- Folding handle by which a robot vacuum's dust bin is lifted out.
- Datum: pivot axis, at mid-width of the bin.
- Ears on the bin's cover: inner faces 149.2 mm apart, 1.8 mm thick, with 2.2 mm holes for 2 mm steel pins, 8 mm long.
- Folded, it lies between the cover, 2.2 mm below the axis, and the robot's lid, 2.8 mm above.
- It turns 180 degrees and may be left folded either way. Free length: 50 mm to one side, 45 mm to the other.
- At least two fingers must pass under it when upright.
- Load: a full bin of 0.35 kg, taken as a 10 N pull with the jerk of freeing it.
- It must not rattle through the cover or lose its pins.
- Dust, and rinsing under a tap. 50,000 a year.

Only 5 mm of height is free, so the handle is a flat U, 2.8 mm thick. Acetal is tough in thin sections, holds a pressed pin and does not mind rinsing.

Upright, the pull bends the 12 mm deep bar in its strong direction. Over 142 mm between the legs, 10 x 142 / 4 = 355 N mm on a section of 67 mm³ gives 5.3 MPa, well within acetal's strength. The legs are 7 mm wide, and the opening is 26 mm deep, enough for fingers.

The whole reaches 38 mm from the axis, so it folds to either side. Small feet on both faces stand 2.2 mm from the mid-plane and rest on the cover either way.

The pins press into 1.95 mm bores in 4.1 mm barrels and turn in the ears, with 0.2 mm of play at each end of the handle. Two slide pins in the mould form the bores.

The bar's depth keeps the pins in their ears. Under 10 N the bar bows and its ends tilt by 10 x 142² / (16 x 2700 MPa x 403 mm⁴) = 0.0116 rad, which swings each leg in by 0.37 mm at the axis, 32 mm from the bar's middle. If the handle then shifts to one side, the other pin draws back by 2 x 0.37 + 0.2 = 0.9 mm, and the ear is 1.8 mm thick. With a bar only 8 mm deep the ends would tilt by 0.039 rad, and the pin would draw back by 2.6 mm and slip out.

CAD program (CadQuery, mm):

```python
"""Bin handle."""

import cadquery as cq

THIN = 1.8
TIGHT_SEAT = 1.95
BIN_Y = 78
BIN_LEDGE_Z = 68
HANDLE_Z = 72
HANDLE_REACH = 38

BIN_COVER_Z = BIN_LEDGE_Z + THIN
EAR_Y = (BIN_Y - 3.4, BIN_Y - 1.6)  # the cover's ears, in which the handle turns
HANDLE_Y = EAR_Y[0] - 0.2


def make_bar(reach, half_width, r):
    return (
        cq.Workplane("XY")
        .box(reach, 2 * half_width, 2 * 1.4)
        .translate((-reach / 2, 0, 0))
        .edges("|Z and <X")
        .fillet(r)
    )


def make_bin_handle():  # about its pivot
    # the bar is 12 deep, so that it hardly bows and the pins stay in their ears
    bar = make_bar(HANDLE_REACH, HANDLE_Y, 14).cut(make_bar(HANDLE_REACH - 12, HANDLE_Y - 7, 8))
    pivots = (
        cq.Workplane("XZ", origin=(0, HANDLE_Y, 0))
        .circle(4.1 / 2)
        .extrude(7)
        .mirror("XZ", union=True)
    )
    stops = (
        cq.Workplane("XY")
        .pushPoints([(4 - HANDLE_REACH, -30), (4 - HANDLE_REACH, 30)])
        .circle(3 / 2)
        .extrude(HANDLE_Z - BIN_COVER_Z, both=True)
    )
    bore = cq.Workplane("XZ").circle(TIGHT_SEAT / 2).extrude(HANDLE_Y, both=True)
    return bar.union(pivots).union(stops).cut(bore)


result = make_bin_handle()
```
